- Fixed metal ring that carries the rubber lips of a wheel bearing's inboard seal.
- Datum: inboard end face of the outer ring, depth positive.
- Outer ring: 84.5 mm bore with a small entry chamfer. From depth 5.35 it narrows as a 45 degree cone. The joint must hold and keep water out for life.
- Inside it turns a ring 82 mm across, at depths 0.2 to 1.8. The gap round that ring is the first barrier to water and should be 0.3 to 1 mm.
- The lips reach inward to a turning sleeve 68.1 across and need a flat ring to hold on to.
- Ball tops pass at depth 7.65.
- Grinding capacity isn't available for this part.
- Quantity: 200,000 a year.

Without grinding, the press fit has to come straight from a die. DC01 strip, 0.8 mm thick, is blanked, drawn and pierced, and the drawing die sizes the outside to 84.6 mm. A band of +0.07/-0.03 keeps it 0.07 to 0.17 mm tight in a nominal 84.5 bore.

The section is a plain L, 6.5 mm high. Its 2.4 mm outer bend is three strip thicknesses and lands on the cone in the bore, which sets the depth: rim 0.2 mm below the end face, back at 6.7, and at least 0.95 mm clear of the balls.

The wall is 83.0 mm inside, and about 82.9 once the bore has squeezed it, so the turning ring has a 0.45 mm gap all round. A 74.4 mm hole leaves a flat flange for the rubber, and the steel is phosphated so that it bonds.

CAD program (CadQuery, mm):

```python
"""Inboard case. Z = 0 is its back, at depth 6.7; Z rises to the rim, at depth 0.2."""

import cadquery as cq

SEAL_BORE = 84.5
SEAL_FIT = 0.1
INBOARD_T, INBOARD_H, CASE_HOLE = 0.8, 6.5, 74.4
INBOARD_R = (SEAL_BORE + SEAL_FIT) / 2

r = INBOARD_R
height = INBOARD_H
t = INBOARD_T

case = (
    cq.Workplane("XZ")
    .moveTo(CASE_HOLE / 2, 0)
    .lineTo(r - 3 * t, 0)
    .tangentArcPoint((r, 3 * t), relative=False)
    .lineTo(r, height)
    .lineTo(r - t, height)
    .lineTo(r - t, 3 * t)
    .tangentArcPoint((r - 3 * t, t), relative=False)
    .lineTo(CASE_HOLE / 2, t)
    .close()
    .revolve(360, (0, 0, 0), (0, 1, 0))
)

result = case
```
